This brace ties the top of a dinosaur figure's tail post to a mast over its hips, so that the torso frame bends less. Measure from the hip axis, x forward and z up, all in the figure's middle plane. The post is a vertical 40 mm square tube; its front face is at x = −495 and its top at z = 421, and the brace's centre line should meet that face at z = 395. At the other end the centre line meets the rear face of a 30 mm wide mast at x = 60, z = 356. The mast leans forward 12° from vertical. The pull is up to 4 kN, and the steel frame lives outdoors under a foam skin. Yearly need: 40.

Between the two points the brace falls 39 mm over 555 mm, which is a slope of 4° and a length of 556 mm on the centre line.

The load is a plain pull, so a straight tube welded at both ends is enough. I take 30 × 30 × 2 mm box tube in S355: 4,000 N over 217 mm² is 18 MPa. It matches the mast's width, and on the 40 mm post it leaves 5 mm at each side for a fillet. Its upper edge stays about 11 mm below the post's top, so that weld has room too.

The ends do the fitting. The post is vertical, so that end is sawn 4° off square. The mast leans 12°, so the other end is cut at 12 − 4 = 8°. With both cuts right, the tube closes on the post without a gap, and the two faces set its height and slope. Nothing sets it sideways: before tacking, it is lined up flush with the mast's sides and 5 mm in from the post's. At the mast its side walls lie over the rounded corners, of 3 mm radius, so a groove that opens to 3 mm is left down each side, and the weld must fill it. There are no holes or brackets.

The model, in FreeCAD:

```python
"""Rear stay. The origin is where its centre line meets the post's front face, not the hip axis; x runs along the stay to the mast,
4 degrees below level when fitted, and z is its upper side."""

import math
import FreeCAD as App
import Part
from FreeCAD import Vector

RAIL_SLOPE = 12
RAILS = App.Rotation(Vector(0, 1, 0), RAIL_SLOPE)
TAIL_AT = Vector(-580, 0, 260)  # from the hip
FRAME_BOX = (40, 40, 2)
STAY_BOX = (30, 30, 2)
HALF_BOX, HALF_STAY = FRAME_BOX[0] / 2, STAY_BOX[0] / 2
UCP204_HIGH = 33.3
PAD_T = 12
REAR_STAY_SLOPE = 4
POST_OFF = UCP204_HIGH + PAD_T + HALF_BOX
TAIL_POST_X = TAIL_AT.x + POST_OFF
REAR_STAY_AT = Vector(TAIL_POST_X + HALF_BOX, 0, 395)

length = (-HALF_STAY - RAILS.inverted().multVec(REAR_STAY_AT).x) / math.cos(math.radians(RAIL_SLOPE - REAR_STAY_SLOPE))
bevels = (-REAR_STAY_SLOPE, RAIL_SLOPE - REAR_STAY_SLOPE)
wide, high, wall = STAY_BOX


def rounded_bar(wide, high, radius):
    """A bar along x with rounded long edges, longer than the stay at both ends."""
    bar = Part.makeBox(length + 2 * STAY_BOX[1], wide, high, Vector(-STAY_BOX[1], -wide / 2, -high / 2))
    return bar.makeFillet(radius, [e for e in bar.Edges if e.BoundBox.XLength > length])


tube = rounded_bar(wide, high, 1.5 * wall).cut(rounded_bar(wide - 2 * wall, high - 2 * wall, 0.5 * wall))

# side view of the stay between its bevelled ends
start, end = [high * math.tan(math.radians(bevel)) for bevel in bevels]
side = Part.makePolygon([
    Vector(-start, -wide, -high),
    Vector(length - end, -wide, -high),
    Vector(length + end, -wide, high),
    Vector(start, -wide, high),
    Vector(-start, -wide, -high),
])
result = tube.common(Part.Face(side).extrude(Vector(0, 2 * wide, 0)))
Part.show(result)
```
